A drone's camera gimbal plugs upward into a fixed ring and is locked by hand. Design the gimbal's half. The ring's lower face is the datum: bore 44 mm, 20 mm high. A 5 mm round key reaches 3 mm into the bore, 6 mm up. At 90° to it, two opposed thumb screws with 4 mm dogs, 4 mm long, enter 7 mm up. Below hangs the pan motor, 58 mm across, with four M3 threads on a 20 mm square and a central lead. A connector, 13 x 32 mm with M3 screws 25 mm apart in line with the key, stands inside the ring level with the datum. Gusts pull down with 110 N. Sixty a year, often fitted in the field by gloved hands.

The fit has to be close, yet easy to find by feel. The spigot is 43.92 mm across and 18 mm high, and near its end it tapers by 0.5 mm on the radius over 5 mm, then ends in a 1 mm chamfer, so it enters at a tilt. It is turned from 6061, with spigot, shoulder and hollow in one chucking so that they run true; the key's slot is milled after.

The slot is 5.1 mm wide and flares at its mouth. It ends 0.5 mm below the key's seat, so the 58 mm flange meets the ring first. One slot allows one position only, which lines up the connector and the two 4.1 mm dog holes. Each dog carries 55 N, about 4 MPa in shear.

The hollow is 36 mm wide, enough for the connector and the motor's screw heads. The 5 mm floor has the motor's four holes, two M3 threads for the connector and a 10 mm way for the lead.

The part in CadQuery (millimetres):

```python
"""Gimbal spigot. Its tapered nose enters at a tilt, and its one flared slot finds the ring's key, which lines the dogs up with their holes.
z = 0 lies on the motor, and z runs up; the ring's lower face is at z = 5."""

import cadquery as cq

SIDES = (1, -1)
CORNERS = [(1, 1), (-1, 1), (-1, -1), (1, -1)]
CLEAR = {3: 3.4, 4: 4.5, 5: 5.5}
WAY_D = 10
RELEASE_BORE = 44
SPIGOT_BORE, SPIGOT_WAY, SPIGOT_H, SPIGOT_T, DOG_D, DOG_Z = 36, WAY_D, 18, 5, 4, 7
SPIGOT_TAPER = (0.5, 6)
KEY_D = 5
KEY_Z = 6
KEY_FLARE = (3, 5)
CONTACT_SCREWS = 25
GIMBAL_D = 58
GIMBAL_SQUARE = 20

CONTACT_POINTS = [(0, s * CONTACT_SCREWS / 2) for s in SIDES]
GIMBAL_POINTS = [(i * GIMBAL_SQUARE / 2, j * GIMBAL_SQUARE / 2) for i, j in CORNERS]

SOCKET_LEAD = 0.5

rim, r, top, slot = GIMBAL_D / 2, RELEASE_BORE / 2 - 0.04, SPIGOT_T + SPIGOT_H, KEY_D / 2 + 0.05
nose, (flare, deep) = r - SPIGOT_TAPER[0], KEY_FLARE
bore, way = SPIGOT_BORE / 2, SPIGOT_WAY / 2
slot_end = SPIGOT_T + KEY_Z - 0.5

spigot = (
    cq.Workplane("XZ")
    .polyline([
        (way, 0), (rim - 1, 0), (rim, 1), (rim, SPIGOT_T), (r, SPIGOT_T),
        (r, top - SPIGOT_TAPER[1]), (nose, top - 1), (nose - 1, top),
        (bore + SOCKET_LEAD, top), (bore, top - SOCKET_LEAD), (bore, SPIGOT_T), (way, SPIGOT_T),
    ])
    .close()
    .revolve(360, (0, 0, 0), (0, 1, 0))
)

key_slot = (
    cq.Workplane("XZ")
    .moveTo(-slot - flare, top)
    .lineTo(-slot, top - deep)
    .lineTo(-slot, slot_end)
    .threePointArc((0, slot_end - slot), (slot, slot_end))
    .lineTo(slot, top - deep)
    .lineTo(slot + flare, top)
    .close()
    .extrude(rim)
)

gimbal_holes = cq.Workplane("XY").pushPoints(GIMBAL_POINTS).circle(CLEAR[3] / 2).extrude(SPIGOT_T)
contact_holes = cq.Workplane("XY").pushPoints(CONTACT_POINTS).circle(3 / 2).extrude(SPIGOT_T)
dog_holes = (
    cq.Workplane("YZ", origin=(0, 0, SPIGOT_T + DOG_Z))
    .circle((DOG_D + 0.1) / 2)
    .extrude(RELEASE_BORE / 2, both=True)
)

result = spigot.cut(key_slot).cut(gimbal_holes).cut(contact_holes).cut(dog_holes)
```
